Please design the thermal break between a soldering iron's hot nose and its aluminium electronics box. The nose's flange runs at about 170 °C, the box at 50 °C; let no more than 5 W through.

Datum: the box's underside on the tip's axis, z up.
- Box: a 15 mm register, 2 mm deep, and M2.5 threads, 6.5 mm deep, at y = ±10.
- Below: the heater's flange, 26 mm across and 0.5 thick, then the nose's flange, 26 across and 2 thick. Four M3 screws at x, y = ±7 come up through both. Both flanges must be centred.
- The heater's 10 mm head rises 7.5 mm above its flange. The heater leaves downward, and its plugs need a 12 mm way.
- Height available: 15 mm.

The tip, 80 mm below the flange, takes 10 N along the axis or 6 N across. Sixty a year.

Metal bridging the gap would defeat the part, so the two sets of screws never meet. Two M2.5 screws hold it to the box, with heads sunk 6.5 mm; about 4 mm of air separates them from the heater's flange. The nose's screws end in four brass inserts, whose holes are 4.5 mm deep and leave 7 mm of plastic above.

PPS with 40 % glass loses half its stiffness or more at 170 °C, but still carries these loads. The body is 28 mm across with a 12 mm bore, and 11.5 mm thick between its seats: 0.5 W/mK × 503 mm² × 120 K / 11.5 mm gives about 2.6 W.

A 14.9 mm spigot enters the box. At the other end a recess, 26.1 mm wide and 1.5 deep, centres heater and nose.

The side load puts 6 N × 80 mm / 14 mm, shared by two inserts, or 17 N on each. The round form is turned from rod; the holes are made on the mill.

The model, in CadQuery:

```python
"""Heat barrier. Screws of its own hold it on the box, and the nose's screws end in its inserts: no metal runs across it,
and about 3 W pass. Its rim centres heater and nose."""

import cadquery as cq

CLEAR = {2: 2.4, 2.5: 2.9, 3: 3.4, 4: 4.5, 5: 5.5, 6: 6.6}
SINK = {2.5: 5, 3: 6.5, 4: 8, 5: 9.5}
LEAD_IN = 0.3
LEAD_WAY_D = 12
BARRIER_D, BARRIER_H, BARRIER_RIM, SPIGOT_D, SPIGOT_H = 28, 12, 1, 15, 1.5
BARRIER_SCREWS, BARRIER_GRIP, INSERT = [(0, -10), (0, 10)], 5, (3, 4, 4)
NOSE_FLANGE_D = 26
NOSE_SCREWS = [(x, y) for x in (-7, 7) for y in (-7, 7)]
HEATER_FLANGE_T = 0.5
BARRIER_SEAT = HEATER_FLANGE_T - BARRIER_H

low, recess = -BARRIER_H - BARRIER_RIM, NOSE_FLANGE_D + 0.1
seat = cq.Workplane(cq.Plane(origin=(0, 0, BARRIER_SEAT), xDir=(1, 0, 0), normal=(0, 0, -1)))

barrier = (
    cq.Workplane("XY", origin=(0, 0, low))
    .circle(BARRIER_D / 2)
    .extrude(-low)
    .faces("<Z or >Z")
    .edges()
    .chamfer(LEAD_IN)
)

# recess for the nose's flange
barrier = (
    barrier.faces("<Z")
    .workplane()
    .hole(recess, BARRIER_SEAT - low)
    .faces("<Z")
    .edges(cq.selectors.RadiusNthSelector(0))
    .chamfer(LEAD_IN)
)

# spigot and the way for the leads
barrier = (
    barrier.faces(">Z")
    .workplane()
    .circle((SPIGOT_D - 0.1) / 2)
    .extrude(SPIGOT_H)
    .faces(">Z")
    .edges()
    .chamfer(LEAD_IN)
    .faces(">Z")
    .workplane()
    .hole(LEAD_WAY_D)
)

# screws into the box, inserts for the nose
barrier = (
    barrier.copyWorkplane(seat)
    .pushPoints(BARRIER_SCREWS)
    .cboreHole(CLEAR[2.5], SINK[2.5], -BARRIER_SEAT - BARRIER_GRIP)
    .pushPoints(NOSE_SCREWS)
    .hole(INSERT[1], INSERT[2] + 0.5)
)

result = barrier
```
